A toy robot's right arm is a hollow limb in two halves, and this is the rear one. Take the shoulder's axis where it crosses the arm's middle plane as datum. The torso's wall starts 16.2 mm toward the body, is 3.7 mm thick and has a 12.3 mm bore; a 12 x 2 O-ring behind it gives friction. The front half meets this one at y = 0, except round the elbow: from 24 to 43 mm down the joint lies 4 mm further back, with slopes that start at 20 and end at 56 mm. It has 4.4 mm screw bosses for 2.2 mm screws: one on the shoulder's axis, 1 mm outward, that ends 6 mm in front of y = 0, and one 51.5 mm down that ends 1 mm behind it. At 61 mm a claw enters with a neck of 8.6 x 7.6 mm and a wider head inside. A child turns the arm by hand and may pull the claw along the arm with 90 N, shared by both halves. 100,000 a year.

The pull decides the shoulder. I give the arm a half stub of 12 mm with an 8.4 mm bore, which completes a tube with the front half. The pull lies in the joint's plane, so each half simply carries 45 N. Over 16.2 mm of lever and a section modulus of 64 mm³ that is 11 MPa, safe for ABS. A 17 mm flange behind the torso's wall stops the arm from coming out, and a bead keeps the O-ring on. The shell is moulded with 1.6 mm walls, thickened to 2.8 mm where the stub grows out. The elbow's round boss is centred 4 mm back, so the stepped joint splits it at its widest and both halves leave the mould. Wells from behind hide the two screws. At the wrist a notch 8.8 mm wide at its floor keeps the claw's neck from turning. It widens toward the joint, as its flanks lean 4 degrees where steel shuts on steel.

The model, in build123d:

```python
"""Right arm rear."""

import math
from functools import cache
from build123d import *

WALL = 1.9
ARM_WALL = 1.6
ARM_ROOT = 2.8  # the wall that carries the shoulder stub
DRAFT, PIN_DRAFT, SHUT_DRAFT = 1.5, 0.6, 4  # the last where the mould's halves shut on each other
PAST = 1.5  # a half shell's form runs this far past its parting
SHOULDER_X = 65
CHEST_X = 47
SOCKET_X = 48.8
BALL = [(-15.8, 16.3), (-9, 18.8), (-1, 19.5), (7, 17.9), (13.5, 12.4), (17.6, 0)]  # x, radius
UPPER_ARM = [(-33, 11.9, 9.4, 15, 4), (-22, 12.4, 11, 15, 4), (-6, 12.4, 12.5, 13, 4)]
GUARD = [(-34.4, 11.8, 9.9, 0, 3.6), (-33, 12.9, 11, 0, 3.6), (-22, 13.1, 12.8, 0, 3.6), (-12.5, 13.1, 14.6, 0, 3.6), (-11, 12, 13.6, 0, 3.6)]
FOREARM = [(-59.2, 10.2, 9.3, 9.5, 4.2), (-47, 11.3, 8.4, 12, 4.2), (-36, 11.5, 8.2, 14.3, 4.2), (-28, 11.1, 8, 14, 4.2)]
WRIST_Z = -61
CUFF = [(WRIST_Z, 10.7, 10, 10.1, 3.8), (-59.5, 11.2, 10.5, 10.6, 3.8), (-57.5, 11.1, 10.2, 10.6, 3.8)]
ELBOW_Y, ELBOW_Z, ELBOW_D, ELBOW_X = 4, -32.5, 20, 15.6
SCREW = dict(d=2.6, length=8, head=4.9, high=2.16, pilot=2.1, boss=5.4, well=5.8)
SMALL = dict(d=2.2, length=6.5, head=4.2, high=1.83, pilot=1.75, boss=4.4, well=4.9)
WELL_WALL, WELL_FLOOR, NEST = 1.3, 1.6, 1.2  # each boss nests in the end of its well
ARM_SCREWS, ARM_MEET = [(1, 0), (0, -51.5)], [-6, 1]
STUB_D = 12
STUB_BORE = 8.4
STUB_FLANGE = 17
SOCKET_WALL = SOCKET_X - CHEST_X + WALL
TANG_W = 8.6
TANG_T = 7.6


def tan(angle):
    return math.tan(math.radians(angle))


def smooth(rows, count):
    """Rows at even steps, on curves that pass through the given rows without overshooting them."""
    rows = [(*row, 0, 0)[:7] for row in rows]
    steps = [math.hypot(b[0] - a[0], max(abs(b[i] - a[i]) for i in (1, 2, 3, 5))) for a, b in zip(rows, rows[1:])]
    rates = [[(v - u) / h for u, v in zip(a, b)] for a, b, h in zip(rows, rows[1:], steps)]
    slopes = [rates[0], *([2 * p * q / (p + q) if p * q > 0 else 0 for p, q in zip(a, b)] for a, b in zip(rates, rates[1:])), rates[-1]]
    out = []
    for i in range(count):
        s, k = i * sum(steps) / (count - 1), 0
        while k < len(steps) - 1 and s > steps[k]:
            s, k = s - steps[k], k + 1
        t, h = s / steps[k], steps[k]
        out.append([(1 + 2 * t) * (1 - t) ** 2 * a + t * (1 - t) ** 2 * h * p + t * t * (3 - 2 * t) * b + t * t * (t - 1) * h * q
                    for a, b, p, q in zip(rows[k], rows[k + 1], slopes[k], slopes[k + 1])])
    return out


def inset_rows(rows, inset, ends):
    """The rows of the surface that lies inset under the given one; ends moves the first and the last row inward."""
    rows, out = smooth(rows, 2 * len(rows) + 1), []
    for k, row in enumerate(rows):
        a, b = rows[max(k - 1, 0)], rows[min(k + 1, len(rows) - 1)]
        slopes = [(b[i] - a[i]) / (b[0] - a[0]) for i in (1, 2, 3)]
        mean, share = (slopes[0] + slopes[1]) / 2, k / (len(rows) - 1)
        rise = inset * mean / math.hypot(1, mean)
        rise += ends[0] * max(1 - 2 * share, 0) - ends[1] * max(2 * share - 1, 0)
        sizes = [max(row[i] - inset * math.hypot(1, s) + s * rise, 0.5) for i, s in zip((1, 2, 3), slopes)]
        out.append((row[0] + rise, *sizes, *row[4:]))
    return out


def squircle(angle, full):
    c, s = math.cos(angle), math.sin(angle)
    r = (abs(c) ** full + abs(s) ** full) ** (-1 / full)
    return r * c, r * s


@cache
def _half_form(rows, inset, back, ends, past):
    rows, wires, way = inset_rows(rows, inset, ends), [], 1 if back else -1
    for k, (z, half, front, rear, full, x, _) in enumerate(rows):
        depth = (rear if back else front) + past
        lean = min(tan(DRAFT) * depth, 0.3 * half)
        tilt = tan(1) * depth * (1 - 2 * k / (len(rows) - 1))
        half += lean * past / depth
        units = [squircle(i * math.pi / 16, full) for i in range(17)]
        points = [(x + (half - lean * v) * u, way * (depth * v - past), z + tilt * (v - past / depth)) for u, v in units]
        leads = [Vector(-lean, way * sign * depth, sign * tilt) * (math.pi / 16) for sign in (1, -1)]
        curve = Edge.make_spline(points, leads, parameters=list(range(17)), scale=False)
        wires.append(Wire([curve, Edge.make_line(points[-1], points[0])]))
    return Solid.make_loft(wires)


def half_form(rows, inset=0.0, back=False, ends=(0, 0), past=PAST):
    """A lofted body for one half shell, in front of the parting or behind it; its sides and ends have draft."""
    return _half_form(tuple(rows), inset, back, ends, past)


def at_y(y):
    """A sketch plane at y whose x and y are the arm's x and z; it looks forward."""
    return Plane.XZ.offset(-y)


def pad(x, z, y0, y1, radius=0.0, draft=PIN_DRAFT, edge=0.0):
    """A block over the ranges x and z that starts at y0 and tapers toward y1, where its edge may be rounded."""
    with BuildPart() as part:
        for y in (y0, y1):
            lean = abs(y - y0) * tan(draft)
            with BuildSketch(at_y(y)), Locations((sum(x) / 2, sum(z) / 2)):
                sizes = abs(x[1] - x[0]) - 2 * lean, abs(z[1] - z[0]) - 2 * lean
                RectangleRounded(*sizes, radius) if radius else Rectangle(*sizes)
        loft(ruled=True)
        if edge:
            fillet(part.faces().sort_by(Axis.Y)[0 if y1 < y0 else -1].edges(), edge)
    return part.part


def notch(width, z, way, depth):
    """A notch in a shell's seam, width across at its floor; its sides lean, as steel shuts on steel there."""
    return pad(about(0, width + 2 * (depth + 1) * tan(SHUT_DRAFT)), z, -way, way * depth, draft=SHUT_DRAFT)


def about(middle, size):
    return middle - size / 2, middle + size / 2


def cone(start, end, d, draft):
    run = Vector(end) - Vector(start)
    plane = Plane(start, z_dir=run)
    if not draft:
        return Solid.make_cylinder(d / 2, run.length, plane)
    return Solid.make_cone(d / 2, d / 2 + run.length * tan(draft), run.length, plane)


def pins_y(spots, y0, y1, d, draft=PIN_DRAFT):
    """Bosses or core pins along y at (x, z): d across at y0, growing toward y1."""
    return [cone((x, y0, z), (x, y1, z), d, draft) for x, z in spots]


def spun(points, axis=Axis.Z, curve=(), back=False):
    """A body of revolution about X or Z from (place along the axis, radius) corners, closed by a curve if one is given."""
    with BuildPart() as part:
        with BuildSketch(Plane.XY if axis == Axis.X else Plane.ZY):
            with BuildLine():
                Polyline(points, close=not curve)
                if curve:
                    Spline(points[-1], *curve, points[0])
            make_face()
        revolve(axis=axis)
    return part.part.mirror(Plane.XZ) if back else part.part


def both(shape):
    """A feature and its twin on the arm's other side."""
    return [shape, shape.mirror(Plane.YZ)]


def well_tubes(pins, spots, meet, far, way, screw=SCREW):
    """Screw wells that run from far to the boss at meet; way points from the boss to the screw's head."""
    return pins(spots, meet - way * NEST, far, screw["well"] + 2 * WELL_WALL)


def well_holes(pins, spots, meet, far, way, screw=SCREW):
    """The well itself, the hole through its floor and the nest for the boss."""
    return [*pins(spots, meet + way * WELL_FLOOR, far, screw["well"]),
            *pins(spots, meet - way, meet + way * (WELL_FLOOR + 1), screw["d"] + 0.3, 0),
            *pins(spots, meet, meet - way * (NEST + 1), screw["boss"] + 0.25, 4)]


def arm_side(back):
    """The room on one side of the arm's parting, which steps back through the elbow."""
    far = 60 if back else -60
    with BuildPart() as part:
        with BuildSketch(Plane.YZ):
            Polygon((0, 60), (0, -19.8), (ELBOW_Y, -24), (ELBOW_Y, -43), (0, -56), (0, -120), (far, -120), (far, 60), align=None)
        extrude(amount=70, both=True)
    return part.part


@cache
def arm_form(back, inset=0.0):
    """Ball, upper arm, elbow and forearm of the left arm."""
    with BuildPart() as part:
        ball = [(x - inset * x / math.hypot(x, r), r - inset * r / math.hypot(x, r)) for x, r in BALL[1:]]
        flat = BALL[0][0] + inset * ARM_ROOT / ARM_WALL
        add(spun([ball[-1], (flat, 0), (flat + 0.5, BALL[0][1] - inset * 0.7)], Axis.X, ball[:-1], back))
        add(half_form(UPPER_ARM, inset, back, ends=(inset, 0), past=1.5 if back else 6))
        add(half_form(FOREARM, inset, back, past=1 if back else 5))
        r, x = ELBOW_D / 2 - inset, ELBOW_X - inset
        elbow = spun([(x, 0), (5, 0), (5, r + 0.3), (x - 3, r)], Axis.X, [(x - 0.9, r * 0.6)], back)
        add(both(elbow.moved(Pos(0, ELBOW_Y, ELBOW_Z))))
    return part.part


def arm_skin(back):
    with BuildPart() as part:
        add(arm_form(back))
        add(half_form(CUFF, 0, back, past=2))
        if not back:
            add(half_form(GUARD, past=5.5))
    return part.part


def stub(wall, back):
    """Journal, flange, ring seat and bead along +x, from the face of a wall of that thickness."""
    r, flange = STUB_D / 2, STUB_FLANGE / 2
    return spun([(-1.4, 0), (-1.4, r), (wall + 0.3, r), (wall + 0.5, flange), (wall + 2.9, flange), (wall + 3.1, r), (wall + 5.8, r),
                 (wall + 6, r + 0.7), (wall + 6.6, r + 0.7), (wall + 7.2, r - 0.2), (wall + 7.5, 0)], Axis.X, back=back)


ARM_STUB_PLACE = Pos(SOCKET_X - SHOULDER_X, 0, 0) * Rot(0, 180, 0)


def wrist_notch(way, grow=0.0):
    """The keyed notch in one half's seam for the claw's tang."""
    return notch(TANG_W + 0.2 + 2 * grow, (WRIST_Z - 1, WRIST_Z + 3), way, TANG_T / 2 + 0.15 + grow)


def arm_shell(back, bosses):
    """What both halves of the left arm share: skin, room, shoulder stub and the keyed notch for the claw."""
    way = 1 if back else -1
    with BuildPart() as room:
        add(arm_form(back, ARM_WALL))
        add(bosses, mode=Mode.SUBTRACT)
    with BuildPart() as part:
        add(arm_skin(back))
        add(stub(SOCKET_WALL, back).moved(ARM_STUB_PLACE))
        add(arm_side(back), mode=Mode.INTERSECT)
        add(room.part, mode=Mode.SUBTRACT)
        add(cone((-35, 0, 0), (-10, 0, 0), STUB_BORE, 0), mode=Mode.SUBTRACT)
        add(wrist_notch(way), mode=Mode.SUBTRACT)
    return part.part


@cache
def make_left_arm_rear():
    tubes = [well_tubes(pins_y, [spot], meet, 25, 1, SMALL)[0] for spot, meet in zip(ARM_SCREWS, ARM_MEET)]
    with BuildPart() as part:  # screw wells
        add(arm_shell(True, tubes))
        add([tube & arm_side(False) for tube in tubes])
        for spot, meet in zip(ARM_SCREWS, ARM_MEET):
            add(well_holes(pins_y, [spot], meet, 25, 1, SMALL), mode=Mode.SUBTRACT)
    return part.part


result = mirror(make_left_arm_rear(), Plane.YZ)
```
